Make the fixed half of a locking joint at the end of a leg link in a folding laptop stand. Four per stand, 400,000 a year.

- Datum: joint axis and this part's open rim; depths run behind the rim, heights in front.
- Link: bore 35 × 11.3 mm, starting 20 mm from the axis, centred at depth 6.85. An 8 mm tab is staked 1.8 mm in from one face, its tip 36.5 mm from the axis.
- The turning half runs on the rim with a ring of radius 19.3 and a spigot of radius 17.8, 1.3 deep.
- Locking gear: 24 teeth, one of them pointing along the link, 2.4 mm wide at radius 14.8, 1.5 at 16.3. Its inner end slides from depth 6.7 to 11; bore 9.4 mm, 8.4 across flats that lie square to the link.
- Return spring: 11.1 mm outside, 9.3 inside.
- Retaining disc at height 2.5 with a hole of 8.2 × 4.1 mm, its long way across the link; 3.9 × 16 mm tapping screw seated at height 4.5.
- Push button: its two legs pass through slots in the disc and catch in slots in the gear, so these must line up.
- Room behind the rim: 14.5 mm.
- Torque 16 N·m; screw pull 170 N.

One moulding in PA6-GF30 joins a toothed cup to a tang that plugs into the link. Glass-filled nylon holds the lasting torque and takes a thread-forming screw.

The head is 13.7 mm thick, inside the 14.5 mm allowed. The cup takes 11 mm, where its floor stops the gear, and leaves 2.7 mm behind. The teeth have only 0.5° of draft and about 0.1 mm of play per flank, so the gear slides freely yet rocks by no more than 0.8°.

The 9 mm post is flattened to 8 mm to key the gear. It ends at height 2.0, short of the retaining disc, so the disc presses on the turning half and not on the post. Two lugs go on into the disc's hole and stop it turning. The 3.3 mm pilot ends 1.5 mm from the back, which stays closed.

The tang is 32 mm long and hollow. Six crush ribs make it tight in the bore, and a window catches the staked tab against pull.

CAD program (FreeCAD, mm):

```python
"""Base housing."""

import math
import FreeCAD as App
import Part
from FreeCAD import Vector

DRAFT, FINE_DRAFT = 1, 0.5  # the fine one on the tang, post, lugs, pilot and teeth
PLAY, PIVOT_PLAY, GAP = 0.2, 0.3, 0.5  # between mouldings; on a pivot's diameter; between pieces that pass each other
HUB_R, HUB_T, HUB_EDGE, SHOULDER = 19.5, 13.7, 1.5, 20  # the heads are flush with the coated links; their round edges slide past each other
BORE_W = 35
BORE_T = 11.3
TAB_END = 16.5
TAB_W = 8
TAB_SLIT = 0.2
TANG_L, TANG_WALL, TANG_R = 32, 2, 1.2
TANG_W, TANG_T = BORE_W - 2 * PLAY, BORE_T - 2 * PLAY
CRUSH, CRUSH_R, CRUSH_Y, CRUSH_LEAD = 0.15, 0.8, 15, 3  # six crush ribs stand proud of the bore, and take up the tube's tolerance
WINDOW_W = TAB_W + 1
TEETH, ROOT_R, TIP_R, TOOTH_ROOT, TOOTH_TIP = 24, 14.8, 16.3, 2.4, 1.5
FLANK_PLAY = 0.07
GEAR_WEB = 1.5
STROKE = 4.3
CUP_DEPTH, SPIGOT_R, REBATE, WALL = 11, 17.8, 1.5, 2
POST_D, POST_FLATS, PILOT_D, PILOT_FLOOR = 9, 8, 3.3, 1.5
LUG_W, LUG_T, LUG_Y, LUG_H = 3.9, 1.8, 3.1, 1.7
MOUTH = PLAY - REBATE  # heights from the cup's rim, locked; here the turning half's teeth begin and the gear is widest
PUSH = MOUTH + GEAR_WEB
WEB_TOP = PUSH + PIVOT_PLAY + WALL
POST_TOP = WEB_TOP - GAP

O, X, Y, Z = Vector(0, 0, 0), Vector(1, 0, 0), Vector(0, 1, 0), Vector(0, 0, 1)


def inset(height, draft):
    """How far a drafted wall leans in over its height."""
    return height * math.tan(math.radians(draft))


def panel(*points):
    """Flat face with these corners."""
    return Part.Face(Part.makePolygon(list(points) + [points[0]]))


def capped(sides, height):
    """Solid from a ring of side faces, closed by flat ends at z = 0 and z = height."""
    ends = []
    for z in (0, height):
        rim = [e for side in sides for e in side.Edges if all(abs(v.Z - z) < 1e-6 for v in e.Vertexes)]
        ends.append(Part.Face(Part.Wire(Part.sortEdges(rim)[0])))
    return Part.makeSolid(Part.makeShell(sides + ends))


def drafted_block(length, width, height, draft):
    """Sharp-cornered block, centred on z = 0 and narrowing upwards."""
    x, y, d = length / 2, width / 2, inset(height, draft)
    block = Part.makeWedge(-x, 0, -y, d - y, d - x, x, height, y, y - d, x - d)
    return block.rotated(O, X, 90)


def drafted_pad(length, width, radius, height, draft):
    """Block with round corners, centred on z = 0 and narrowing upwards."""
    d = inset(height, draft)
    sides = []
    for i, (x, y) in enumerate([(length / 2, width / 2), (width / 2, length / 2)] * 2):
        flat = y - radius
        wall = panel(Vector(x, -flat, 0), Vector(x, flat, 0), Vector(x - d, flat, height), Vector(x - d, -flat, height))
        corner = Part.makeCone(radius, radius - d, height, Vector(x - radius, flat, 0), Z, 90).Faces[0]
        sides += [wall.rotated(O, Z, 90 * i), corner.rotated(O, Z, 90 * i)]
    return capped(sides, height)


def tang_hollows():
    """Three pockets from the tang's tip; the outer two run on into the corners behind the shoulder."""
    tip = Vector(SHOULDER + TANG_L, 0, HUB_T / 2)
    wide, high = (TANG_W - WINDOW_W) / 2 - 2 * TANG_WALL, TANG_T - 2 * TANG_WALL
    y = (WINDOW_W + 2 * TANG_WALL + wide) / 2
    outer = drafted_pad(high, wide, 1.5, TANG_L + SHOULDER / 2 - 1, FINE_DRAFT).rotated(O, Y, -90)
    middle = drafted_pad(high, WINDOW_W, 1.5, TANG_L - TAB_END - 2.5, DRAFT).rotated(O, Y, -90)
    hub = Part.makeCylinder(TIP_R + PLAY + WALL, HUB_T)
    pockets = [outer.translated(tip + Vector(0, side * y, 0)).cut(hub) for side in (-1, 1)]
    return pockets + [middle.translated(tip)]


def link_end():
    """Round-nosed head with its tang along +x; its open side lies at z = 0."""
    d = inset(HUB_T, DRAFT)
    nose = Part.makeCone(HUB_R, HUB_R - d, HUB_T, O, Z, 180).Faces[0].rotated(O, Z, 90)
    cheeks = [
        panel(
            Vector(0, side * HUB_R, 0),
            Vector(SHOULDER, side * HUB_R, 0),
            Vector(SHOULDER - d, side * (HUB_R - d), HUB_T),
            Vector(0, side * (HUB_R - d), HUB_T),
        )
        for side in (-1, 1)
    ]
    shoulder = panel(
        Vector(SHOULDER, -HUB_R, 0),
        Vector(SHOULDER, HUB_R, 0),
        Vector(SHOULDER - d, HUB_R - d, HUB_T),
        Vector(SHOULDER - d, d - HUB_R, HUB_T),
    )
    head = capped([nose] + cheeks + [shoulder], HUB_T)
    rim = [
        e
        for e in head.Edges
        if all(v.Z > HUB_T - 1e-6 for v in e.Vertexes) and any(v.X < 1 for v in e.Vertexes)
    ]
    head = head.makeFillet(HUB_EDGE, rim)

    w, h = TANG_W / 2, TANG_T / 2
    top = w - inset(h, FINE_DRAFT)
    section = [(w, 0), (top, h), (-top, h), (-w, 0), (-top, -h), (top, -h)]
    tang = panel(*[Vector(SHOULDER - 1, y, HUB_T / 2 + z) for y, z in section]).extrude(Vector(TANG_L + 1, 0, 0))
    corners = [e for e in tang.Edges if e.BoundBox.XLength > 1 and abs(e.Vertexes[0].Z - HUB_T / 2) > 1]
    tang = tang.makeFillet(TANG_R, corners)
    tang = tang.makeChamfer(0.6, [e for e in tang.Edges if e.BoundBox.XMin > SHOULDER + TANG_L - 0.1])

    sunk = 2 * (CRUSH_R - CRUSH)
    y, z = (BORE_W - sunk) / 2, (BORE_T - sunk) / 2
    length = TANG_L - CRUSH_LEAD
    ribs = []
    for rib_y, rib_z in ((y, 0), (-CRUSH_Y, -z), (CRUSH_Y, -z)):
        start = Vector(SHOULDER - 1, rib_y, HUB_T / 2 + rib_z)
        ribs.append(Part.makeCylinder(CRUSH_R, length, start, X))
        ribs.append(
            Part.makeCone(CRUSH_R, CRUSH_R - inset(CRUSH_LEAD, 10), CRUSH_LEAD, start + Vector(length, 0, 0), X)
        )
    ribs += [rib.rotated(Vector(0, 0, HUB_T / 2), X, 180) for rib in ribs]  # keeps every seam inside the tang
    end = head.fuse(tang).multiFuse(ribs)

    window_l = TAB_END - 0.4
    window = (
        drafted_block(window_l, WINDOW_W, HUB_T, DRAFT)
        .rotated(O, X, 180)
        .translated(Vector(SHOULDER + TAB_END + TAB_SLIT - window_l / 2, 0, HUB_T))
    )
    end = end.cut(window)
    for hollow in tang_hollows():
        end = end.cut(hollow)
    return end


def teeth(flank, tip, height):
    """The gear's outline, grown by the play at its flanks and at its tips and roots, and raised with a fine draft."""
    slope = (TOOTH_ROOT - TOOTH_TIP) / 2 / (TIP_R - ROOT_R)
    lean = math.atan(slope)
    d = inset(height, FINE_DRAFT)
    nick = 0.001  # the corners between flank and root start all but sharp, and grow round with the draft
    root_r, tip_r = ROOT_R + tip, TIP_R + tip
    reach = (TOOTH_ROOT / 2 + flank + slope * ROOT_R) * math.cos(lean)  # from the axis square to the flank
    foot = math.asin((reach + nick) / (root_r + nick)) - lean  # angle at which the flank meets the root circle

    x, y = (root_r + nick) * math.cos(foot), (root_r + nick) * math.sin(foot)
    land = (reach - tip_r * math.sin(lean)) / math.cos(lean)
    top_land = (reach - d - (tip_r - d) * math.sin(lean)) / math.cos(lean)
    foot_deg, lean_deg = math.degrees(foot), math.degrees(lean)

    tooth = [
        panel(
            Vector(tip_r, -land, 0),
            Vector(tip_r, land, 0),
            Vector(tip_r - d, top_land, height),
            Vector(tip_r - d, -top_land, height),
        ),
        Part.makeCone(root_r, root_r - d, height, O, Z, 360 / TEETH - 2 * foot_deg).Faces[0].rotated(O, Z, foot_deg),
    ]
    for side, start in ((1, 180 + foot_deg), (-1, 90 + lean_deg)):
        corner = Vector(x, side * y, 0)
        inward = Vector(-math.sin(lean), -side * math.cos(lean), 0)
        tooth.append(
            panel(
                corner + inward * nick,
                Vector(tip_r, side * land, 0),
                Vector(tip_r - d, side * top_land, height),
                corner + inward * (nick + d) + Vector(0, 0, height),
            )
        )
        tooth.append(
            Part.makeCone(nick, nick + d, height, corner, Z, 90 - lean_deg - foot_deg)
            .Faces[0]
            .rotated(corner, Z, start)
        )
    return capped([face.rotated(O, Z, i * 360 / TEETH) for i in range(TEETH) for face in tooth], height)


def post_blank():
    """The flats key the gear, so that its slots lie under the retainer's."""
    length = CUP_DEPTH + POST_TOP
    shaft = Part.makeCone(
        POST_D / 2 - inset(length, FINE_DRAFT), POST_D / 2, length, Vector(0, 0, -POST_TOP), Z
    )
    flats = drafted_block(POST_FLATS, 2 * POST_D, length, FINE_DRAFT).rotated(O, X, 180)
    return shaft.common(flats.translated(Vector(0, 0, CUP_DEPTH)))


body = link_end()

rebate_r = SPIGOT_R + PIVOT_PLAY / 2
rebate = Part.makeCone(rebate_r + inset(REBATE, DRAFT), rebate_r, REBATE)
cup = teeth(FLANK_PLAY + inset(STROKE, FINE_DRAFT), PLAY, CUP_DEPTH - REBATE).translated(Vector(0, 0, REBATE))
post = post_blank()
lug = drafted_pad(LUG_W, LUG_T, 0.6, LUG_H, FINE_DRAFT).rotated(O, X, 180)
lugs = [lug.translated(Vector(0, y, -POST_TOP)) for y in (-LUG_Y, LUG_Y)]
pilot_l = POST_TOP + HUB_T - PILOT_FLOOR
pilot = Part.makeCone(
    PILOT_D / 2, PILOT_D / 2 - inset(pilot_l, FINE_DRAFT), pilot_l, Vector(0, 0, -POST_TOP), Z
)

result = body.cut(rebate).cut(cup).fuse(post).multiFuse(lugs).cut(pilot).removeSplitter()
Part.show(result)
```
